Below its body shell a robotic mower is open at flanks and tail, and the steered wheel and cutting deck show. Design what closes that space. Coordinates start on the ground under the front axle, x forward. The shell's lower edge lies at height 108, with its tail at x -497 and its flanks at y ±218. It offers eight bosses there for 3.9 mm screws from below, at (-136, ±206), (-230, ±206), (-332, ±197) and (-412, ±163). The front tyres have a radius of 113 mm about x 0. The rear wheel sweeps a 63 mm radius about x -405, and the deck reaches y ±185. Keep 50 mm above the ground and within y ±285. It is the first thing to touch when the mower backs into a post with 90 N. A rating plate needs a place at the tail. It lives in sun and wet, and 30,000 are made a year.

One U-shaped moulding runs round the tail from wheel to wheel and meets the shell at a flat ledge, where the eight screws hold it. ASA stands sun and rain without paint. The outer wall and the ledge are 2.6 mm thick.

The lower edge is 58 mm above the ground. The flanks reach y ±252, and the tail stands at x -515, ahead of the shell when the mower backs into a post. At the front the skirt ends at about x -120, some 8 mm behind the tyres.

Round the tail the outer wall is cut away below a band, except for a tab in the middle. A second wall, set back 11 mm, closes the space there, still well clear of the rear wheel. It thins from 2.9 mm at the top to 1.7 mm at its foot, and eleven ribs on each side tie it to the band. The tab has a seat 0.2 mm deep for the rating plate.

The comb opens downward, so the mould needs no slides for it. Nor does the plate's seat: an upper edge below the shoulder would catch the upper half of the mould by 0.2 mm, so the seat's floor runs on straight up and out through the shoulder at 102. How the tail takes 90 N is to be tested.

The model, in build123d:

```python
"""Skirt."""

import math
from itertools import accumulate
from build123d import *

SIDES = (-1, 1)
DRAFT = 1
BIG_CLEAR = 4.4
SHELL_FOOT = 108
POD_EDGE = [(-492, 0), (-487, 62), (-472, 108), (-437, 157), (-382, 195), (-314, 213), (-240, 218), (-170, 218), (-108, 218)]
ARCH_FEET = (-120, 143)
SKIRT_SCREWS = [(x, s * y) for x, y in ((-136, 206), (-230, 206), (-332, 197), (-412, 163)) for s in SIDES]
SKIRT_EDGE = [(-514, 0), (-505, 68), (-482, 120), (-446, 165), (-397, 203), (-335, 232), (-250, 248), (-170, 251), (-100, 251)]
SKIRT_FOOT, SKIRT_BAND, SKIRT_SHOULDER, SKIRT_WALL = 58, 91, 102, 2.6
SKIRT_CORNER, TOE_TOP = [(-161, 254), (-122, 221)], 72
TAB = [(47, 63), (72, 91)]  # (y, z) of the tail tab's slanted edge
COMB_END = [(-352, 91), (-342, 87), (-305, 58)]  # (x, z)
COMB_RIBS, COMB_SPAN, COMB_SET_BACK = 11, (94, 290), 11  # count a side; along the edge from the centre line
COMB_PROUD = 1.5  # each rib runs on over the band, and fades out at the shoulder
TAB_SEAT, TAB_SEAT_DEPTH = [(44, 62), (75, 110)], 0.2  # (y, z) of the rating plate's seat, which is open at the top


def lean(height, degrees=DRAFT):
    return abs(height) * math.tan(math.radians(degrees))


def across(half):
    """A whole outline from its half on +U."""
    return [*half, *((-u, v) for u, v in reversed(half) if u)]


def lifted(points, z):
    return [(x, y, z) for x, y in points]


def box(x0, x1, y0, y1):
    return [(x0, y0), (x1, y0), (x1, y1), (x0, y1)]


def grown(points, by):
    """A polygon with its sides moved outward."""
    way = math.copysign(1, sum(a[0] * b[1] - a[1] * b[0] for a, b in zip(points, points[1:] + points[:1])))
    out = []
    for a, b, c in zip(points[-1:] + points, points, points[1:] + points[:1]):
        m, n = (Vector(q[1] - p[1], p[0] - q[0]).normalized() * way for p, q in ((a, b), (b, c)))
        step = (m + n) * (by / (1 + m.dot(n)))
        out.append((b[0] + step.X, b[1] + step.Y))
    return out


def outline(points, z, radius=0):
    wire = Wire.make_polygon([(*p, z(*p) if callable(z) else z) for p in points])
    return wire.fillet_2d(radius, wire.vertices()) if radius > 0 else wire


def skin(wires):
    return Solid.make_loft(list(wires), ruled=True)


def block(points, z0, z1, draft=DRAFT, radius=0, grow=0, at=Plane.XY):
    """A prism that has the outline at z0 and narrows toward z1 by the draft."""
    steps = ((z0, grow), (z1, grow - math.copysign(lean(z1 - z0, draft), draft)))
    return at * skin(outline(grown(points, g), z, radius and max(radius + g, 0.2)) for z, g in steps)


def spans(points):
    return [0, *accumulate(math.dist(a, b) for a, b in zip(points, points[1:]))]


def moved_in(points, by, closed=False):
    """The points of a smooth curve, which runs clockwise, moved inward."""
    out = []
    for k, p in enumerate(points):
        a, c = (points[k - 1], points[(k + 1) % len(points)]) if closed else (points[max(k - 1, 0)], points[min(k + 1, len(points) - 1)])
        way = sum((v.normalized() for v in (Vector(p) - Vector(a), Vector(c) - Vector(p)) if v.length), Vector()).normalized()
        inset = by[k] if isinstance(by, list) else by
        out.append((p[0] + way.Y * inset, p[1] - way.X * inset))
    return out


def bow(half, inset, z, like=None):
    """A smooth U through a half outline that starts on the centre line, closed by a straight line."""
    whole = lambda h: [*((x, -y) for x, y in reversed(h[1:])), *h][::1 if h[0][0] < 0 else -1]
    points = [(*p, z) for p in moved_in(whole(half), inset)]
    return Wire([Edge.make_spline(points, parameters=spans(whole(like or half))), Edge.make_line(points[-1], points[0])])


def side_view(points, y0, y1, radius=0):
    """A profile of (x, z) points drawn out along Y."""
    return Solid.extrude(Plane.XZ * Face(outline(points, -y0, radius)), (0, y1 - y0, 0))


def end_view(points, x0, x1, radius=0):
    """A profile of (y, z) points drawn out along X."""
    return Solid.extrude(Plane.YZ * Face(outline(points, x0, radius)), (x1 - x0, 0, 0))


def flipped(shape):
    return shape.mirror(Plane.XZ)


def skirt_form(inset):
    flare = lean(SKIRT_SHOULDER - SKIRT_FOOT + 8)
    ledge = [(x + 3 * (k > 0) - 4 * (k == 0), y) for k, (x, y) in enumerate(POD_EDGE[:-1])] + [(SKIRT_EDGE[-1][0], POD_EDGE[-1][1])]
    (x0, y0), (x1, y1) = SKIRT_CORNER
    with BuildPart() as form:
        add(skin([bow(SKIRT_EDGE, inset - flare, SKIRT_FOOT - 8), bow(SKIRT_EDGE, inset, SKIRT_SHOULDER - inset * 0.8), bow(ledge, inset * 0.2 - 3, SHELL_FOOT - inset, SKIRT_EDGE)]))
        corner = [(x0 - (x1 - x0) / 3, y0 - (y1 - y0) / 3), (x1 + 4, y1 - 3), (-80, y1 - 3), (-80, y0 + 11)]
        add([block([(x, s * y) for x, y in corner], TOE_TOP - inset, 115, -2, grow=inset) for s in SIDES], mode=Mode.SUBTRACT)
    return form.part


def comb_notch():
    """The outer wall is cut away round the tail, except for the tab in the middle."""
    (y0, z0), (y1, z1) = TAB
    (xa, za), (xb, zb) = COMB_END[-2:]
    left = side_view([(-560, SKIRT_BAND), *COMB_END[:-1], (2 * xb - xa, 2 * zb - za), (-560, 2 * zb - za)], 0, 300, 6)
    left -= end_view([(-30, z0), (y0, z0), (2 * y1 - y0, 2 * z1 - z0), (-30, 2 * z1 - z0)], -570, -400, 12)
    return [left, flipped(left)]


def skirt_mouth():
    return side_view([(ARCH_FEET[0] + 1.5, 50), (ARCH_FEET[0] - 1, 115), (0, 115), (0, 50)], -300, 300)


def tab_seat():
    """Its floor keeps the wall's draft up through the shoulder, so that no upper edge catches the mould."""
    behind = skin(bow(SKIRT_EDGE, TAB_SEAT_DEPTH + lean(z - SKIRT_FOOT) - lean(SKIRT_SHOULDER - SKIRT_FOOT), z) for z in (SKIRT_FOOT, 115))
    return block(across(TAB_SEAT), -480, -520, 0, 4, at=Plane.YZ) - behind


edge = Edge.make_spline([(x, y, 0) for x, y in [*((x, -y) for x, y in reversed(SKIRT_EDGE[1:])), *SKIRT_EDGE]])
ribs, noses = [], []
for k in range(COMB_RIBS):
    along = (COMB_SPAN[0] + k * (COMB_SPAN[1] - COMB_SPAN[0]) / (COMB_RIBS - 1)) / edge.length
    for u in (0.5 - along, 0.5 + along):
        at = Plane(edge @ u, x_dir=edge % u, z_dir=(0, 0, 1))
        levels = ((SKIRT_FOOT + 1, 1.4, 6.5), (SKIRT_BAND, 1.8, -COMB_PROUD))
        ribs.append(at * skin(outline(box(-t, t, -COMB_SET_BACK - 1.5, -inset), z) for z, t, inset in ((SKIRT_BAND, 1.8, 1.6), (SHELL_FOOT, 2.1, 1.2))))
        noses.append(at * skin(outline(box(-t, t, -COMB_SET_BACK - 1.5, -inset), z) for z, t, inset in levels))
        noses.append(at * skin(outline(box(-t, t, -1.4, -inset), z) for z, t, inset in (levels[-1], (SKIRT_SHOULDER - 1, 1.2, 0.4))))
with BuildPart() as back:
    add(skin(bow(SKIRT_EDGE, COMB_SET_BACK + g, z) for g, z in ((0.6, SKIRT_FOOT + 3), (0, SHELL_FOOT - 1))))
    add(skin(bow(SKIRT_EDGE, COMB_SET_BACK + g, z) for g, z in ((2.3, SKIRT_FOOT + 2), (3, SHELL_FOOT))), mode=Mode.SUBTRACT)
    add(side_view([(COMB_END[-1][0] - 4, 50), (COMB_END[-1][0], 115), (0, 115), (0, 50)], -300, 300), mode=Mode.SUBTRACT)
    add(ribs)
with BuildPart() as skirt:
    add(skirt_form(0))
    add([skirt_form(SKIRT_WALL), tab_seat()], mode=Mode.SUBTRACT)
    add(comb_notch(), mode=Mode.SUBTRACT)
    add(back.part & skirt_form(1))
    add(noses)
    split(bisect_by=Plane.XY.offset(SKIRT_FOOT))
    add(skin(bow([*POD_EDGE[:-1], (-90, POD_EDGE[-1][1])], g, z) for g, z in ((19, 100), (20, 115))), mode=Mode.SUBTRACT)
    add(skirt_mouth(), mode=Mode.SUBTRACT)
    with Locations(*lifted(SKIRT_SCREWS, 112)):
        Hole(BIG_CLEAR / 2, 12)

result = skirt.part
```
